This is the long moving electrode of a spot-welding gun. It carries force, current and cooling water from its holder down to a replaceable cap.

- Datum: the holder's lower face. The holder has a reamed socket, 20 mm across and 20 mm deep.
- The cap's tip must lie 288 mm below that face. The cap is to ISO 5821, 20 mm across, on a 1:10 taper, and its tip stands 12 mm beyond the electrode's end.
- The last 70 mm above the cap may be no thicker than the cap, to reach between panel flanges.
- Force: 4 kN in work and 5 kN at peak.
- Current: 10 kA for 10 % of the time.
- Water: 4 l/min comes down a 6 mm tube on the axis and must return round it.
- 300 a year, plus spares.

Heat and current ask for copper; the force asks for a hard grade, so CuCr1Zr. The piece is round and hollow, and hollow bar with a 9 mm bore saves deep drilling. Turning does the rest.

Round the 6 mm tube the bore leaves 35 mm², so the water returns at about 1.9 m/s.

For the first 184 mm the electrode is 28 mm thick. That length is four times as stiff as a 20 mm one and has more than double the copper for the current. With the slim end counted, the whole electrode is about 3.5 times as stiff against side pushes at its tip. A short cone then leads to 20 mm for the slim last 88 mm.

The shank is 20.04 mm, a press fit, and 19 mm long, so it never bottoms in the socket. The 28 mm shoulder seats on the holder and takes the force: 5,000 / 302 = 17 MPa. The end tapers from 15 to 14 mm over 10 mm for the cap. Its 90 mm² is the weakest section, at 55 MPa.

The model, in CadQuery:

```python
"""Upper electrode. The holder's lower face is z = 0, and +z runs down to the cap."""

import cadquery as cq

UPPER_TIP = -1113
CAP_REACH = 12  # from the end of an electrode to the tip of its cap


def electrode(length, collar):
    """From the holder's face; the end is the 1:10 taper of ISO 5821 for a 20 mm cap."""
    return [(4.5, -19), (9.5, -19), (10.02, -18), (10.02, 0), (14, 0), (14, collar), (10, collar + 4), (10, length - 12), (7.5, length - 10), (7, length), (4.5, length)]


UPPER_LENGTH = -825 - UPPER_TIP - CAP_REACH
UPPER_ELECTRODE = electrode(UPPER_LENGTH, 184)

result = cq.Workplane("XZ").polyline(UPPER_ELECTRODE).close().revolve(360, (0, 0, 0), (0, 1, 0))
```
